A shelf holds six plug-in rectifiers side by side. This part closes its rear, carries their connectors and lets their cooling air out.

Measure x from mid-shelf, z from a level 2 mm below the shelf's lower edge and depth rearward from the part's front face.

- Bay centres: x = ±43.25, ±129.75 and ±216.25.
- Each connector has a 48 x 9 mm nose at z = 28 that floats 1.5 mm every way, and M4 guide pins 31 mm either side.
- Dividers, 1 mm thick, pass 10 mm high tabs through at x = 0, ±86.5 and ±173, z = 28.
- The shelf floor offers M3 threads at x = 0 and ±173, z = 10.
- Side cheeks at x = ±260 bring M4 screws, 13 mm deep, z = 50.
- The lid's underside is at z = 63.
- Plugging in takes 100 N. The pins must be earthed through this part.
- Air: 6.9 l/s a bay; no opening may admit a 12 mm finger.
- 4,000 a year.

Galvanised DX51D, 1.5 mm thick, needs no paint, so the guide pins earth directly on its surface. It is turret punched, then both ends are folded 22 mm to the rear.

Each connector window is 51 x 12 mm: the nose plus 1.5 mm of float on every side. The pins pass through 4.5 mm holes. Divider slots are 1.5 x 11.2 mm, enough for the tabs to enter before they are folded over.

Above each connector are six vents of 10.5 x 23 mm. They are too narrow for the finger and give 1,449 mm² a bay, so 6.9 l/s leaves at 4.8 m/s. The webs between them are 2.5 mm.

The folded ends take the cheek screws in tapped collars. These add 1.4 mm to the sheet for 2.9 mm of M4 thread, about four turns, without loose nuts. The top edge stops at z = 62.7, just under the lid.

CAD program (CadQuery, mm):

```python
"""Connector plate."""

import cadquery as cq

T_FRAME = 1.5
T_SHELF = 1
T_RAIL = 2.5
COLLAR = {T_FRAME: 1.4, T_RAIL: 2}  # height of the tapped collars
CLEAR = {3: 3.4, 4: 4.5, 5: 5.5, 6: 6.6, 8: 9, 10: 11, 12: 13.5}
BAY_PITCH = 86.5
FLOOR_Z = 20
BAY_H = 43
BAYS = [(i - 2.5) * BAY_PITCH for i in range(6)]
DIVIDERS = [x + BAY_PITCH / 2 for x in BAYS[:-1]]
SHELF_X, SKIRT_Z = 3 * BAY_PITCH - T_SHELF / 2, 2
BAY_DEEP = 320
SHELF_DEEP = 342
TAB_L = 10
STRIP_SCREWS = [(x, 10) for x in DIVIDERS[::2]]
PLATE_SCREWS = [(333, 50)]
NOSE = (48, 9, 10)
NOSE_Z = 28
FLOAT = 1.5
GUIDE_X = (-31, 31)
BAY_VENT, BAY_VENT_PITCH, BAY_VENT_Z = (10.5, 23), 13, 48.5  # too narrow for a finger


def poles(count, pitch):
    return [(i - (count - 1) / 2) * pitch for i in range(count)]


x = SHELF_X + T_SHELF
depth = SHELF_DEEP - BAY_DEEP
height = FLOOR_Z + BAY_H - 0.3 - SKIRT_Z

# A folded strip: the front with a flange at each end
inside = (
    cq.Workplane("XY", origin=(0, T_FRAME, SKIRT_Z))
    .box(2 * (x - T_FRAME), depth, height, centered=(True, False, False))
    .edges("|Z").edges("<Y").fillet(T_FRAME)
)
plate = (
    cq.Workplane("XY", origin=(0, 0, SKIRT_Z))
    .box(2 * x, depth, height, centered=(True, False, False))
    .edges("|Z").edges("<Y").fillet(2 * T_FRAME)
    .cut(inside)
)

# Windows and holes in the front
plate = (
    plate.copyWorkplane(cq.Workplane("XZ"))
    .pushPoints([(b, NOSE_Z) for b in BAYS])
    .rect(NOSE[0] + 2 * FLOAT, NOSE[1] + 2 * FLOAT)
    .cutBlind(-T_FRAME)
    .pushPoints([(b + d, NOSE_Z) for b in BAYS for d in GUIDE_X])
    .circle(CLEAR[4] / 2)
    .cutBlind(-T_FRAME)
    .pushPoints([(b + d, BAY_VENT_Z) for b in BAYS for d in poles(6, BAY_VENT_PITCH)])
    .rect(*BAY_VENT)
    .cutBlind(-T_FRAME)
    .pushPoints([(d, NOSE_Z) for d in DIVIDERS])
    .rect(T_FRAME, TAB_L + 1.2)
    .cutBlind(-T_FRAME)
    .pushPoints(STRIP_SCREWS)
    .circle(3.8 / 2)
    .cutBlind(-T_FRAME)
)

# Tapped collars, drawn out of the far side of the flanges
for side in (1, -1):
    flange = cq.Workplane("YZ", origin=(side * x, 0, 0)).pushPoints(
        [(y - BAY_DEEP, z) for y, z in PLATE_SCREWS]
    )
    length = -side * (T_FRAME + COLLAR[T_FRAME])
    rims = flange.circle((4 + T_FRAME) / 2).extrude(length)
    holes = flange.circle(4 / 2).extrude(length)
    plate = plate.union(rims).cut(holes)

result = plate
```
